Please design the locked flap over the breaker window of an outdoor car charger. The breaker's position must be readable through it. Datum: window centre on the cover's face, z outward (mm).

- Hinge: two lugs about 4.4 wide at x ±40 hold 3 × 8 pins tightly; axis at y 58.5, z 6. The trim stops the swing at 145° from hanging. Let go, the flap must fall shut.
- Window frame: 84.5 × 89.5 outside, standing to z 10.6, with a sealing bead to z 11.6. A 2 mm foam ring, 84.8 × 89.8, is bonded inside the flap and pressed by 0.6. It pushes back with about 14 N.
- Lock: 16 mm barrel with flats 13.5 apart at (0, −29.5), seated at z 15 on a 19 mm rubber washer and clamped by a nut.
- The socket's lid, below, comes to rest on the flap's lower edge when open.

Sun, driving rain, IP54 when locked. Yearly need: 20,000.

Clear, tough and outdoors points to polycarbonate, injection moulded in a polished tool so that the breaker can be read through it. It must be a UV-stabilised grade, as plain polycarbonate yellows and turns brittle in the sun. The wall is 2 mm.

With the front at z 15, the inner face lies at z 13. The 2 mm foam then ends at z 11 and meets the bead with the 0.6 mm asked for. The inner face stays flat to y 44.9, where the foam ends, and then slopes 14° back to the hinge.

At the sides and the bottom a skirt runs back to z 0.5, about 0.5 mm clear of the frame. At the top the rounded hinge end reaches back to z 6 and roofs the gap above the frame. So driving rain does not hit the seal directly.

The pins are tight in the lugs, so the flap's own holes are 3.2 mm and turn on them. Notches 5 mm wide let the lugs through as it swings. At 145° its weight still pulls it shut, so it needs no spring.

The lock's hole has flats 13.7 mm apart, which stop the barrel turning with the key. A ring 1.5 mm high shields the washer's edge.

The model, in FreeCAD:

```python
"""Flap. x and y are the brief's; the cover's face, the brief's z 0, is at z = 104 here."""

import FreeCAD as App
import Part
from FreeCAD import Vector
from math import cos, radians, sin, tan

THIN = 2
DRAFT = 1
WELL = (78, 83, 4)
FLAP_Z = 119
FLAP_W = 89.4
FLAP_PIVOT = (58.5, 110)
FLAP_R = 5.5
FLAP_SLOPE = 14
FLAP_PIN = (3, 8)
LUG_X = 40
LUG_W = 4.4
LOCK_Y = -29.5
LOCK_D = 16
LOCK_FLATS = 13.5


def peg(d, z0, z1, draft):
    """A round boss or hole, d across at z0, that widens by its draft toward z1."""
    radii = (d / 2, d / 2 + abs(z1 - z0) * tan(radians(draft)))
    low, high = radii if z1 > z0 else radii[::-1]
    return Part.makeCone(low, high, abs(z1 - z0), Vector(0, 0, min(z0, z1)))


def block(w, y0, y1, z0, z1):
    """A block, w wide about x = 0."""
    return Part.makeBox(w, y1 - y0, z1 - z0, Vector(-w / 2, y0, z0))


def rounded(size, z=0, y=0, grow=0):
    """A rectangle (width, height, corner radius), grown all round."""
    r = size[2] + grow
    dx, dy = size[0] / 2 - size[2], size[1] / 2 - size[2]
    centres = [(dx, dy), (-dx, dy), (-dx, -dy), (dx, -dy)]
    arcs = [
        Part.makeCircle(r, Vector(cx, y + cy, z), Vector(0, 0, 1), 90 * i, 90 * i + 90)
        for i, (cx, cy) in enumerate(centres)
    ]
    edges = []
    for arc, following in zip(arcs, arcs[1:] + arcs[:1]):
        edges += [arc, Part.makeLine(arc.Vertexes[-1].Point, following.Vertexes[0].Point)]
    return Part.Wire(edges)


def flap_body(wall):
    rim, (y, z), r = (FLAP_W - WELL[0]) / 2 - wall, FLAP_PIVOT, FLAP_R - wall
    bottom = z - FLAP_R

    def on_pivot(angle):
        return (y + r * cos(radians(angle)), z + r * sin(radians(angle)))

    brow = on_pivot(90 - FLAP_SLOPE)
    knee = (brow[0] - (FLAP_Z - wall - brow[1]) / tan(radians(FLAP_SLOPE)), FLAP_Z - wall)
    outline = [brow, knee, (-WELL[1], knee[1]), (-WELL[1], bottom)]
    if wall:  # open at the back, below the pivot
        start = 0
        outline += [(y + 2 * FLAP_R, bottom), (y + 2 * FLAP_R, z)]
    else:
        start = -90
    outline.append(on_pivot(start))

    x = -FLAP_W
    middle = on_pivot((start + 90 - FLAP_SLOPE) / 2)
    arc = Part.Arc(Vector(x, *outline[-1]), Vector(x, *middle), Vector(x, *brow)).toShape()
    lines = Part.makePolygon([Vector(x, *p) for p in outline])
    profile = Part.Face(Part.Wire([arc] + lines.Edges))
    body = profile.extrude(Vector(2 * FLAP_W, 0, 0))

    size = (WELL[0], 2 * WELL[1], WELL[2])
    sides = Part.makeLoft(
        [
            rounded(size, bottom - 1, WELL[1] / 2, rim),
            rounded(size, bottom + 19, WELL[1] / 2, rim - 20 * tan(radians(DRAFT))),
        ],
        True,
        True,
    )
    return body.common(sides)


flap = flap_body(0).cut(flap_body(THIN))

for x in (-LUG_X, LUG_X):  # notches that pass the lugs
    notch = block(LUG_W + 0.6, -THIN, 2 * FLAP_R, 0, 2 * FLAP_R)
    flap = flap.cut(notch.translated(Vector(x, *FLAP_PIVOT)))

flap = flap.cut(
    Part.makeCylinder(FLAP_PIN[0] / 2 + 0.1, 2 * FLAP_W, Vector(-FLAP_W, *FLAP_PIVOT), Vector(1, 0, 0))
)

# guard ring round the lock
lock_at = Vector(0, LOCK_Y, FLAP_Z)
ring = peg(24, 1.5, 0, 15).cut(peg(20, 0, 1.5, 15))
flap = flap.fuse(ring.translated(lock_at))

lock = Part.makeCylinder((LOCK_D + 0.2) / 2, THIN, Vector(0, 0, -THIN))
lock = lock.common(block(LOCK_FLATS + 0.2, -LOCK_D, LOCK_D, -THIN, 0))
flap = flap.cut(lock.translated(lock_at))

result = flap.removeSplitter()
Part.show(result)
```
